- Drives the last gear stage before a robot's tool flange.
- Shaft: 12 mm, with a 4 mm key 14 long, centred at z = 12, and a circlip at z = 23. Datum z = 0: the inner ring of the shaft's bearing.
- Round the shaft, from z = 0 to 1.3, stands the bearing's fixed circlip, 23.5 inside.
- Mating wheel: module 2, 53 teeth, 80 mm away, teeth from z = 9 to 23.
- It turns in a pocket of 62 mm whose floor is at z = 4.
- 4.6 N m rated, 14 N m peak, reversing; 2,050 rpm; grease.
- Yearly need: 300.

With a 53-tooth wheel at 80 mm, the pinion has 27 teeth of module 2. It measures 58 over the tips and clears the 62 pocket by 2 mm all round.

The teeth cannot start at the bearing, because the pocket floor and a fixed circlip are in the way. A hub 9 long carries them out to the wheel. It is 20 across, enough to bear on the inner ring, and passes inside the 23.5 circlip with 1.75 mm to spare.

Total length is 23, so the pinion fills the space between bearing and shaft circlip and needs no spacer. The keyway runs right through, which lets it be broached in one pull.

Peak tooth force is 14 / 0.027 = 520 N on 14 mm of width. The piece is turned, broached and hobbed from 16MnCr5 and case-hardened for the reversing load; the bore is ground last.

CAD program (CadQuery, mm):

```python
"""Hand pinion."""

import math
import cadquery as cq

HAND = 210
LEAD_IN = 0.5
KEYS = {12: (4, 4, 2.5), 14: (5, 5, 3), 19: (6, 6, 3.5), 24: (8, 7, 4), 30: (8, 7, 4), 35: (10, 8, 5)}  # DIN 6885: width, height, depth in the shaft
KEY_ROOM = 0.3  # over the key, in the hub
B6902_WIDTH = 7
J6_REDUCER_LENGTH = 52
INPUT_SHOULDER = 2
INPUT_HUB = 16
HAND_PINION = (2, 27)  # module, teeth
BACKLASH = 0.05  # modules, off each gear's teeth
TEETH_W = 14
DOWN_BEARINGS = (58, 106)
FLANGE_T = 18
J6_INPUT = HAND - FLANGE_T - J6_REDUCER_LENGTH


def polar(r, angle):
    return r * math.cos(math.radians(angle)), r * math.sin(math.radians(angle))


def tip_r(gear):
    module, teeth = gear
    return module * (teeth + 2) / 2


def keyway(d, start, end):
    """The keyway of a hub, toward +X."""
    width, height, depth = KEYS[d]
    return (
        cq.Workplane("XY", origin=(0, 0, start))
        .box(d / 2 + height - depth + KEY_ROOM, width, end - start, centered=(False, True, False))
    )


def tooth_gap(module, teeth, backlash, start, end):
    """One gap of a 20 degree involute gear, about +X."""
    pitch, angle = module * teeth / 2, math.radians(20)
    base, root, top = pitch * math.cos(angle), pitch - 1.25 * module, pitch + 1.1 * module

    def involute(r):
        a = math.acos(min(base / r, 1))
        return math.tan(a) - a

    def half(r):
        return math.degrees((math.pi / 2 + backlash) / teeth + involute(r) - involute(pitch))

    low = root + 0.3 * module
    bottom = max(low, base)
    flank = [polar(r, half(r)) for r in (bottom + (top - bottom) * k / 4 for k in range(5))]
    foot = [polar(root, half(low) - math.degrees(0.2 * module / root))]
    if base > low:
        foot.append(polar(low, half(low)))
    other_flank = [(x, -y) for x, y in reversed(flank)]
    other_foot = [(x, -y) for x, y in reversed(foot)]

    gap = cq.Workplane("XY", origin=(0, 0, start)).moveTo(*foot[0])
    for point in foot[1:] + flank[:1]:
        gap = gap.lineTo(*point)
    gap = (
        gap.spline(flank[1:], includeCurrent=True)
        .lineTo(top + module, 0)
        .lineTo(*other_flank[0])
        .spline(other_flank[1:], includeCurrent=True)
    )
    for point in other_foot:
        gap = gap.lineTo(*point)
    return gap.close().extrude(end - start)


def hob(gear, start, end):
    """The gaps between spur teeth, one tooth on +X."""
    module, teeth = gear
    gap = tooth_gap(module, teeth, BACKLASH, start - 0.1, end + 0.1).val()
    return (
        cq.Workplane("XY")
        .polarArray(0, 180 / teeth, 360, teeth)
        .eachpoint(lambda loc: gap.moved(loc))
    )


DOWN_RING_AT = DOWN_BEARINGS[1] + B6902_WIDTH
HAND_TEETH = J6_INPUT - INPUT_SHOULDER - INPUT_HUB


def keyed_wheel(gear, bore, hub, before):
    """Teeth with a hub before them."""
    end = before + TEETH_W
    rim = (
        cq.Workplane("XY", origin=(0, 0, before))
        .circle(tip_r(gear))
        .extrude(TEETH_W)
        .faces("<Z or >Z")
        .edges()
        .chamfer(LEAD_IN)
    )
    return (
        cq.Workplane("XY")
        .circle(hub / 2)
        .extrude(before)
        .faces("<Z")
        .edges()
        .chamfer(LEAD_IN)
        .union(rim)
        .cut(cq.Workplane("XY").circle(bore / 2).extrude(end))
        .edges(cq.selectors.RadiusNthSelector(0))
        .chamfer(LEAD_IN)
        .cut(keyway(bore, 0, end))
        .cut(hob(gear, before, end))
    )


result = keyed_wheel(HAND_PINION, 12, 20, HAND_TEETH - DOWN_RING_AT)
```
